This gear turns a robot's column through a toothed slewing ring.

- Ring: 105 outside teeth, module 6, 20°, straight. Axes 393 mm apart.
- Heights are from the gearbox's mounting face, down toward the shaft's end. The ring's teeth lie from 35.5 to 80.
- Shaft: 55 mm, shoulder at 7, end at 66, with a 16 mm key and an M12 thread in its end. An end washer, 70 across and 10 thick, clamps the gear and must not stand proud.
- The gearbox sits in a 170 mm bore, and should lift out with the gear on it.
- Torque: 1,255 N m at peak, both ways, at up to 86 rpm.
- Greased, dusty surroundings, ten years.
- 12 a year.

The axes fix the tooth count: 2 x 393 / 6 − 105 = 26. The tip circle is then 168 mm, which just passes the 170 bore.

At peak torque the teeth carry 1,255 / 0.078 = 16.1 kN. Over a 38.5 mm face the root sees about 16,100 / (38.5 x 6 x 0.34) = 205 MPa, reversing. Mild steel would not last, so the gear is 42CrMo4: turned, broached for the key, hobbed, hardened and ground.

The teeth run from 38 to 76.5 mm, wholly inside the ring's. Above them a 90 mm hub reaches up to the shaft's shoulder. It lengthens the key's bearing and takes an M8 set screw that presses on the key.

At the other end a recess, 70.5 across and 10 deep, swallows the end washer. With the recess floor level with the shaft's end, at 66, the washer could land on the shaft and leave the gear loose. So the floor lies at 66.5 and the gear's end, teeth included, at 76.5. The washer bears on the gear alone, holds it against the shoulder and lies flush.

The model, in CadQuery:

```python
"""Swivel pinion. Z = 0 is the gearbox's mounting face, and Z grows toward the shaft's end, which is down in the robot."""

import math
import cadquery as cq

LEAD_IN = 0.5
BACKLASH = 0.1
PINIONS = {"traverse": (2, 43, 25, 8, 44, 6, 30, 55, 6, 20), "slide": (2, 32, 25, 8, 44, 6, 30, 55, 6, 20),
           "reach": (2, 32, 20, 6, 38, 5, 22, 46, 5, 17), "swivel": (6, 26, 55, 16, 90, 7, 38, 76.5, 8, 31)}
KEYWAY = {20: (12.5, 12.8), 25: (15.5, 15.8), 55: (31.5, 31.8)}  # DIN 6885: top of the key and of the hub's keyway, from the axis
END_WASHERS, END_PLAY = {20: (6, 16, 28, 5), 25: (10, 25, 35, 7), 55: (12, 30, 70, 10)}, 0.5  # they clamp each pinion to its shaft's shoulder: screw and its length, diameter, thickness


def gear(module, teeth, z0, z1):
    """Involute teeth, one of them centred on +X."""
    pitch = module * teeth / 2
    base, root, tip = pitch * math.cos(math.radians(20)), pitch - 1.25 * module, pitch + module
    start = max(base, root + 0.45 * module)

    def involute(r):
        angle = math.acos(min(base / r, 1))
        return math.tan(angle) - angle

    def point(r, k, side, flare=0):
        half = (math.pi * module / 2 - BACKLASH) / (2 * pitch) + involute(pitch) - involute(max(r, start)) + flare * module / r
        angle = 2 * math.pi * k / teeth + side * half
        return (r * math.cos(angle), r * math.sin(angle))

    outline = cq.Workplane("XY", origin=(0, 0, z0)).moveTo(*point(root, 0, -1, 0.33))
    for k in range(teeth):
        if k > 0:
            outline = outline.lineTo(*point(root, k, -1, 0.33))
        outline = (
            outline
            .threePointArc(point(root + 0.12 * module, k, -1, 0.13), point(start, k, -1))
            .threePointArc(point(pitch, k, -1), point(tip, k, -1))
            .threePointArc(point(tip, k, 0), point(tip, k, 1))
            .threePointArc(point(pitch, k, 1), point(start, k, 1))
            .threePointArc(point(root + 0.12 * module, k, 1, 0.13), point(root, k, 1, 0.33))
        )
    return outline.close().extrude(z1 - z0)


def recess_floor(pinion):
    """The end washer's seat. The swivel pinion's lies 0.5 past its shaft's end, at 66, so that the washer bears on the gear alone."""
    return PINIONS[pinion][7] - END_WASHERS[PINIONS[pinion][2]][3]


kind = "swivel"

module, teeth, bore, key, hub, start, face, end, screw, screw_z = PINIONS[kind]

shaft = (
    cq.Workplane("XZ")
    .polyline([(0, start), (bore / 2 + LEAD_IN, start), (bore / 2, start + LEAD_IN), (bore / 2, end), (0, end)])
    .close()
    .revolve(360, (0, 0), (0, 1))
)
keyway = cq.Workplane("XY", origin=(0, 0, start)).box(KEYWAY[bore][1], key, end - start, centered=(False, True, False))
recess = cq.Workplane("XY", origin=(0, 0, recess_floor(kind))).circle((END_WASHERS[bore][2] + END_PLAY) / 2).extrude(end - recess_floor(kind))
screw_hole = cq.Workplane("YZ", origin=(0, 0, screw_z)).circle(screw / 2).extrude(hub)

result = (
    gear(module, teeth, face, end)
    .union(cq.Workplane("XY", origin=(0, 0, start)).circle(hub / 2).extrude(face - start))
    .cut(shaft)
    .cut(keyway)
    .cut(recess)
    .cut(screw_hole)
)
```
